- What it does: ties the two side arms of a prosthetic forearm together, holds a spring tube, and takes the forearm shell's lower screws.
- Datum: the elbow's axis in the arm's middle. x is outward, b back, d down, in mm.
- Side arms: inner faces at x ±26, each with two M3 screws at d 116, b -4 and b 20.5.
- Shell: a pad at b 32.5 with M4 screws at x ±13, d 116. Each screw pulls up to 435 N. Beside the pad the shell curves in and passes x ±26 at about b 29.
- Spring tube: thread M22 x 1 at x 12.5, b 10, screwed in from below. It pulls down with up to 531 N at every bend of the elbow.
- A cam above sweeps down to d 109.5.
- Two flat circuits, up to 5.5 wide, pass near x -12, b 8.5, and are drawn through with a loop.
- Yearly number: 120.

Everything here is a thread in one small plate, so it is milled from 6061 bar. The M4 threads enter the back edge and set the thickness: 8 mm leaves 2 mm on each side of them. The plate lies from d 112 to d 120, clear of the cam.

The plate spans 52 mm between the arms. The tube's 531 N acts 13.5 mm from one of them and bends it with 531 x 13.5 x 38.5 / 52 = 5300 N mm. Across the tube's hole 18.5 mm of material remains, so the stress is 5300 / (18.5 x 8² / 6) = 27 MPa, and slightly more because an M4 thread runs through the same section. That leaves room to take weight out.

A 21 mm window gives the circuits and their loop an easy way through, and a 10 mm hole behind it saves a little more. About 3 mm of web stays between the window and the tube's thread. The rear corners are cut off from b 25 to follow the shell's curve.

The model, in build123d:

```python
"""Bulkhead. x is the brief's x and y its b. z = 0 is the lower face, at d 120, and z points up to the elbow."""

from build123d import *

PITCH = {2: 0.4, 2.5: 0.45, 3: 0.5, 4: 0.7, 5: 0.8, 6: 1}
ARM_X = 26
CAM_AT = (10, -90)
TUBE_X = 12.5
TUBE_THREAD = 22
BULKHEAD_T = 8
BULKHEAD_BACK = 32.5
BULKHEAD_SIDE_Y = (-4, 20.5)
BULKHEAD_SCREW_X = 13
BULKHEAD_WINDOW = (-12, 8.5, 21)
BULKHEAD_HOLE = (0, 24, 10)  # for lightness: x, y, diameter


def outline(corners, plane=Plane.XY):
    """A polygon; a third number rounds that corner."""
    with BuildSketch(plane) as sketch:
        Polygon(*[c[:2] for c in corners], align=None)
        for x, y, radius in (c for c in corners if len(c) == 3):
            fillet(sketch.vertices().sort_by_distance((x, y, 0))[0], radius)
    return sketch.sketch


def lathe(profile):
    """The half section (r, z) of a turned piece."""
    return outline(profile, Plane.XZ)


def facing(point, way):
    """The place of a screw's head or a hole's mouth: z points out of the face."""
    return Location(Plane(point, z_dir=way))


def tapped(d, depth):
    """A blind thread and the drilled hole under it, from z = 0 down."""
    core, end = (d - PITCH[d]) / 2, depth + 3 * PITCH[d]
    return Solid.revolve(lathe(((0, 0), (d / 2, 0), (d / 2, -depth), (core, -depth), (core, -end), (0, -end - 0.36 * core))).face(), 360, Axis.Z)


BULKHEAD_THREADS = [*((facing((way * ARM_X, y, BULKHEAD_T / 2), (way, 0, 0)), 3, 4.8) for way in (-1, 1) for y in BULKHEAD_SIDE_Y),
                    *((facing((way * BULKHEAD_SCREW_X, BULKHEAD_BACK, BULKHEAD_T / 2), (0, 1, 0)), 4, 7.4) for way in (-1, 1))]

with BuildPart() as bulkhead:
    with BuildSketch():
        add(outline(((-ARM_X, -8, 2), (ARM_X, -8, 2), (ARM_X, 25, 2), (16, BULKHEAD_BACK, 1), (-16, BULKHEAD_BACK, 1), (-ARM_X, 25, 2))))
        for x, y, d in ((TUBE_X, CAM_AT[0], TUBE_THREAD), BULKHEAD_WINDOW, BULKHEAD_HOLE):
            with Locations((x, y)):
                Circle(d / 2, mode=Mode.SUBTRACT)
    extrude(amount=BULKHEAD_T)
    add([tapped(d, depth).moved(place) for place, d, depth in BULKHEAD_THREADS], mode=Mode.SUBTRACT)

result = bulkhead.part
```
